Across a conveyor, 25 degrees off square and over necks in its rolls, lies a flat support strip that catches drooping board ends. This is the first of its four supports; the strip runs on past it, but no board does.

Datum is the top of the conveyor's side rail, a 76 mm wide tube with 12 mm corner radii. The strip's underside is 61.3 mm above it. The strip is 8 mm thick and has a countersunk hole for an M5 x 16 screw, 57 mm in from the rail's outer face. Bearing feet on the same rail reach 41 mm in from that face.

A board end may put 200 N on the strip and drag it along with 60 N. The strip is unscrewed when a saw has nicked it. Six a year.

The drag acts on the strip's top, so it makes 60 x 69.3 mm = 4.2 N m at the foot. A 16 mm round bar takes that at 10 MPa, so strength doesn't set the size; the thread and the room do.

Sixteen millimetres leaves 5.5 mm of steel round an M5 thread. It also leaves 8 mm to the bearing feet, enough for a weld round the foot, while the other side just reaches the start of the rail's corner.

The bar is sawn to 61.3 mm and welded upright on the rail. The screw goes 8 mm in past the strip, so the thread is 12 mm deep. S235 bar welds straight to the rail.

The part in OpenSCAD (millimetres):

```openscad
// Strip stand.

$fn = 96;

PASS_Z = 1150;
PITCH = 0.8;  // ISO coarse thread, M5
ROLL_D = 76;
ROLL_Z = PASS_Z - ROLL_D / 2;
PILLOW_H = 33.3;
DECK_Z = ROLL_Z - PILLOW_H;
BED_Z = PASS_Z - 2;
STRIP = [38, 8];
STRIP_Z = BED_Z - STRIP[1];
STAND_D = 16;
eps = 0.01;

d = STAND_D;
length = STRIP_Z - DECK_Z;
thread = 5;
depth = 12;

// Blind thread, down from the origin: the tap drill runs three pitches on, and ends in its point.
module tap_blind(d, depth) {
    core = (d - PITCH) / 2;
    full = depth + 3 * PITCH;
    rotate_extrude()
        polygon([
            [0, eps],
            [0, -full - 0.6 * core],
            [core, -full],
            [core, -depth],
            [d / 2, -depth],
            [d / 2, eps]
        ]);
}

difference() {
    cylinder(d = d, h = length);
    translate([0, 0, length])
        tap_blind(thread, depth);
}
```
